- Hold a pinion on a servo motor's keyed shaft, tight against the shaft's shoulder.
- The pinion slides on freely. Its bore is 35 mm, and the keyway in it, 3.3 mm deep, runs out through the end face. The roots of its teeth lie on 52.5 mm, and its end face stands 31 mm beyond the end of the shaft.
- The shaft has a central M8 thread, 19 mm deep.
- A larger gear meshes to within 2 mm of that end face.
- From the face to the wall of the gear room there are 22 mm.
- The key takes the torque and straight teeth give no thrust, so the only load is the clamping force. The drive reverses all day, in grease.
- 300 a year.

The pinion ends beyond the shaft, so a cap can bridge its bore and pull it home with one central M8 screw. Nothing has to be pressed on, which spares the motor's bearings.

The cap is a plain disc of 48 mm. It overlaps the 35 mm bore by 6.5 mm, or 3.2 mm at the keyway, and stays inside the 52.5 mm root circle, clear of the meshing gear.

At 10 mm thick it is stiff across the open bore. With the 8 mm screw head it takes 18 of the 22 mm available. An M8 × 55 screw passes the cap and the 31 mm gap, and leaves 14 mm in the shaft's thread. It is set with thread lock, so that the reversing drive doesn't work it loose.

It is turned from C45 bar with a 9 mm hole.

CAD program (OpenSCAD, mm):

```openscad
// Main pinion cap. The table of turned profiles also holds other pieces of the arm; their sizes don't bear on the cap.

$fn = 96;

CLEARANCE = 9;  // M8, ISO 273, medium
LEAD_IN = 0.8;  // chamfer on the corners of turned pieces
MAIN_CAP_R = 24;  // caps that draw the pinions against the shoulders of their shafts
CAP_THICK = 10;

// A turned ring's section with its outside corners broken.
module chamfered(inner_r, outer_r, thick, size = LEAD_IN) {
    polygon([
        [inner_r + size, 0],
        [outer_r - size, 0],
        [outer_r, size],
        [outer_r, thick - size],
        [outer_r - size, thick],
        [inner_r + size, thick],
        [inner_r, thick - size],
        [inner_r, size]
    ]);
}

rotate_extrude()
    chamfered(CLEARANCE / 2, MAIN_CAP_R, CAP_THICK);
```
